This part closes the underside of a mini servo, 200,000 times a year. Take X from the cable end, Y from mid-width and Z from the base plane, which must stay flat with nothing standing out.

Above it, at Z 6.3, is a 28 x 13.2 mm case with a stepped seam: a rebate along the inside of its wall, 0.55 mm wide and 0.5 high. Four 1.4 mm screws enter from below, 1.6 mm inside the outer faces; their heads are 2.7 mm across and 1.16 high, bearing at Z 1.2.

A motor, 12 mm round and 10 over its flats, hangs at X 20.9 with its back at Z 2.1. Its 5 mm tail boss ends at Z 1.2 and needs steadying; solder tags stand at Y ±3.8. A circuit board spans X 2 to 14.4, 10.9 mm wide, underside at Z 6.8; hold it up by its edges, against four ribs of the case that meet its top at Z 7.6.

The lead's soft collar crosses the end wall just under the seam, its neck 4.7 wide and 2.4 high, with a flange 5.8 wide, 4.4 high and 0.8 thick behind the wall. It must not slip when the lead is pulled with 10 N. Keep dust out.

A shallow tray does all of this, so I mould it in ABS, parted at the seam, with 1.05 mm walls and floor.

Corner notches 1.2 mm deep take the screw heads, which then end 0.04 mm inside the base plane. At least 0.8 mm of plastic stays above each notch.

A ring on the floor, bored 5.1 mm, steadies the motor's tail; at 6.6 mm outside it clears the solder tags. The cavity is relieved round the can by 0.15 mm at the seam, which thins the end wall to 0.95 mm there. The relief runs straight on up through the seam's lip, which leaves the lip 0.4 mm thick there. If it stopped under the lip, the lip would overhang it by 0.1 mm, an undercut that catches on the mould's core, and would clear the can by only 0.05 mm.

Four ribs near the board's edges end in small pips. They overlap the underside of a 0.8 mm board by 0.13 mm, so closing the cover crushes their tips and pinches the board. Such boards are commonly made to ±0.1 mm. A thin one is still pinched by 0.03 mm, where pips 0.1 mm lower would leave it 0.07 mm of play to rattle in. A thick one crushes the 0.33 mm pips by 0.23 mm, and still clears the ribs under them by 0.1 mm.

The notch for the collar is 4.9 mm wide, but leaves only 2.15 mm of height for the 2.4 mm neck. The 0.25 mm squeeze grips the collar and closes the gap; its hold at 10 N is to be tested. A lip enters the case's rebate with 0.05 mm of play, chamfered to find its way in.

The model, in build123d:

```python
"""Bottom cover."""

import math
from build123d import *

CASE_L = 28
CASE_W = 13.2
LOWER_SEAM = 6.3
CORNER_R, BASE_EDGE_R = 0.7, 0.4
DRAFT = 0.6
WALL = 1.05
STEP_W, STEP_H, STEP_PLAY = 0.5, 0.5, 0.05  # the stepped seam; STEP_W is the wall left outside the rebate
LEAD_IN, INSIDE_R = 0.2, 0.25
SCREW_INSET = 1.6
SCREW_CLEAR_D = 1.5
POST_R = 1.9
NOTCH_R, NOTCH_H = 1.5, 1.2
NOTCH_ROOF = 0.8
MOTOR_X = 20.9
MOTOR_D = 12
MOTOR_FLATS = 10
MOTOR_TAIL_D = 5
MOTOR_ROOM = 0.15
TAIL_RING_D, TAIL_RING_H, TAIL_PLAY = 6.6, 0.8, 0.1
BOARD_Z = LOWER_SEAM + STEP_H
RIB_T, RIB_Y, RIB_XS = 1.2, 4.9, (5.2, 14.1)
BOARD_PIP_D, BOARD_PINCH, BOARD_SCATTER = 0.6, 0.03, 0.1  # the pinch is that of the thinnest board; boards scatter by 0.1 either way
COLLAR_T = 2.4
COLLAR_R = 0.7
COLLAR_NOTCH_W = 4.9
COLLAR_SQUEEZE = 0.25
SCREWS = [(x, y * (CASE_W / 2 - SCREW_INSET)) for x in (SCREW_INSET, CASE_L - SCREW_INSET) for y in (-1, 1)]
ON_BASE = (Align.CENTER, Align.CENTER, Align.MIN)
HANGING = (Align.CENTER, Align.CENTER, Align.MAX)
MOTOR_AT = (MOTOR_X, 0)


def level(z):
    return Plane.XY.offset(z)


def case_outline(z, length=CASE_L, radius=CORNER_R):
    with BuildSketch(level(z)) as outline:
        with Locations((CASE_L / 2, 0)):
            RectangleRounded(length, CASE_W, radius)
    return outline.sketch


def corner_patches(z, radius):
    """The four corners of the case, each out to a radius round its screw."""
    with BuildSketch(level(z)) as patches:
        with Locations([(x + math.copysign(SCREW_INSET, x - CASE_L / 2), y + math.copysign(SCREW_INSET, y)) for x, y in SCREWS]):
            RectangleRounded(2 * (SCREW_INSET + radius), 2 * (SCREW_INSET + radius), radius)
    return patches.sketch


def drafted(sketch, to, angle=DRAFT):
    """A level sketch extruded to the height `to`, its sides leaning in by the draft."""
    start = sketch.vertices()[0].Z
    along = (0, 0, math.copysign(1, to - start))
    with BuildPart() as body:
        extrude(sketch, amount=abs(to - start), dir=along)
        draft([f for f in body.faces() if abs(f.normal_at().Z) < 0.5], Plane((0, 0, start), z_dir=along), angle)
    return body.part


def hollow(mouth, floor, post=POST_R):
    """The inside of the case from its mouth to its floor, between the walls and the four screw posts."""
    with BuildSketch(level(mouth)) as room:
        with Locations((CASE_L / 2, 0)):
            Rectangle(CASE_L - 2 * WALL, CASE_W - 2 * WALL)
        add(corner_patches(0, post), mode=Mode.SUBTRACT)
        fillet([v for v in room.vertices() if abs(v.Y) > CASE_W / 2 - WALL - 0.01 or abs(v.X - CASE_L / 2) > CASE_L / 2 - WALL - 0.01], 1.5 * INSIDE_R)
    with BuildPart() as body:
        add(drafted(room.sketch, floor))
        fillet(body.edges().group_by(Axis.Z)[-1 if floor > mouth else 0], INSIDE_R)
    return body.part


def seam_step(z, play=0.0):
    """The step of a seam, between the screw posts: the rebate, or with play the lip that enters it."""
    with BuildPart() as step:
        with Locations((CASE_L / 2, 0, z)):
            Box(CASE_L - 2 * (STEP_W + play), CASE_W - 2 * (STEP_W + play), STEP_H - 2 * play, align=ON_BASE)
        if play:
            chamfer(step.edges().group_by(Axis.Z)[-1], LEAD_IN)
            with Locations((CASE_L / 2, 0, z)):
                Box(CASE_L - 2 * WALL, CASE_W - 2 * WALL, STEP_H, align=ON_BASE, mode=Mode.SUBTRACT)
        extrude(corner_patches(z, POST_R + 0.1 + play), amount=STEP_H, mode=Mode.SUBTRACT)
    return step.part


def screw_ways(waist, mouth):
    """The four clearance holes, opening by the draft from the height `waist` to `mouth`."""
    with BuildSketch(level(waist)) as holes:
        with Locations(SCREWS):
            Circle(SCREW_CLEAR_D / 2)
    return [drafted(hole, mouth, -DRAFT) for hole in holes.sketch.faces()]


def motor_outline(z, play=0.0, x=0.0):
    with BuildSketch(level(z)) as outline:
        with Locations((x, 0)):
            Circle(MOTOR_D / 2 + play)
            Rectangle(2 * MOTOR_D, MOTOR_FLATS + 2 * play, mode=Mode.INTERSECT)
    return outline.sketch


def seat(diameter, depth, lead_in=LEAD_IN):
    """A blind hole from z = 0 down, with its lead-in: the tool to cut it with."""
    with BuildPart() as tool:
        Cylinder(diameter / 2, depth, align=HANGING)
        Cone(diameter / 2, diameter / 2 + lead_in, lead_in, align=HANGING)
    return tool.part


def board_ribs(z, to, xs=RIB_XS):
    with BuildSketch(level(z)) as ribs:
        with Locations([(x, side * (RIB_Y + WALL / 2)) for x in xs for side in (-1, 1)]):
            Rectangle(RIB_T, WALL)
    return [drafted(rib, to) for rib in ribs.sketch.faces()]


def bottom_cover_skin():
    with BuildPart() as skin:
        add(drafted(case_outline(LOWER_SEAM), 0))
        fillet(skin.edges().group_by(Axis.Z)[0], BASE_EDGE_R)
        extrude(corner_patches(0, NOTCH_R), amount=NOTCH_H, mode=Mode.SUBTRACT)
    return skin.part


lip_top = LOWER_SEAM + STEP_H - 2 * STEP_PLAY
rib_top = lip_top - BOARD_SCATTER  # leaves room for a thick board
with BuildPart() as room:
    add(hollow(LOWER_SEAM, WALL))
    add(drafted(motor_outline(LOWER_SEAM, MOTOR_ROOM, MOTOR_X), WALL))
    extrude(motor_outline(LOWER_SEAM, MOTOR_ROOM, MOTOR_X), amount=STEP_H)  # straight on up through the lip
    extrude(corner_patches(0, NOTCH_R + WALL), amount=NOTCH_H + NOTCH_ROOF, mode=Mode.SUBTRACT)
with BuildPart() as cover:
    add(bottom_cover_skin())
    add(seam_step(LOWER_SEAM, STEP_PLAY))
    add(room.part, mode=Mode.SUBTRACT)
    # Notch for the collar's neck, flared where it passes the lip
    with BuildSketch(Plane.YZ.offset(-1)):
        with Locations((0, LOWER_SEAM - COLLAR_T + COLLAR_SQUEEZE)):
            RectangleRounded(COLLAR_NOTCH_W, LOWER_SEAM, COLLAR_R, align=(Align.CENTER, Align.MIN))
        with Locations((0, LOWER_SEAM)):
            Trapezoid(COLLAR_NOTCH_W, STEP_H, 135, align=(Align.CENTER, Align.MIN))
    extrude(amount=1 + 1.5 * WALL, mode=Mode.SUBTRACT)
    # Ribs whose pips pinch the board against the ribs of the case above, and a ring that steadies the motor's tail
    add(board_ribs(WALL, rib_top))
    with Locations([(x, side * (RIB_Y + BOARD_PIP_D / 2 + 0.1), rib_top) for x in RIB_XS for side in (-1, 1)]):
        Cone(BOARD_PIP_D / 2, BOARD_PIP_D / 4, BOARD_Z + BOARD_SCATTER + BOARD_PINCH - rib_top, align=ON_BASE)
    with Locations((*MOTOR_AT, WALL)):
        Cylinder(TAIL_RING_D / 2, TAIL_RING_H, align=ON_BASE)
    with Locations((*MOTOR_AT, WALL + TAIL_RING_H)):
        add(seat(MOTOR_TAIL_D + TAIL_PLAY, TAIL_RING_H), mode=Mode.SUBTRACT)
    add(screw_ways(NOTCH_H, LOWER_SEAM), mode=Mode.SUBTRACT)

result = cover.part
```
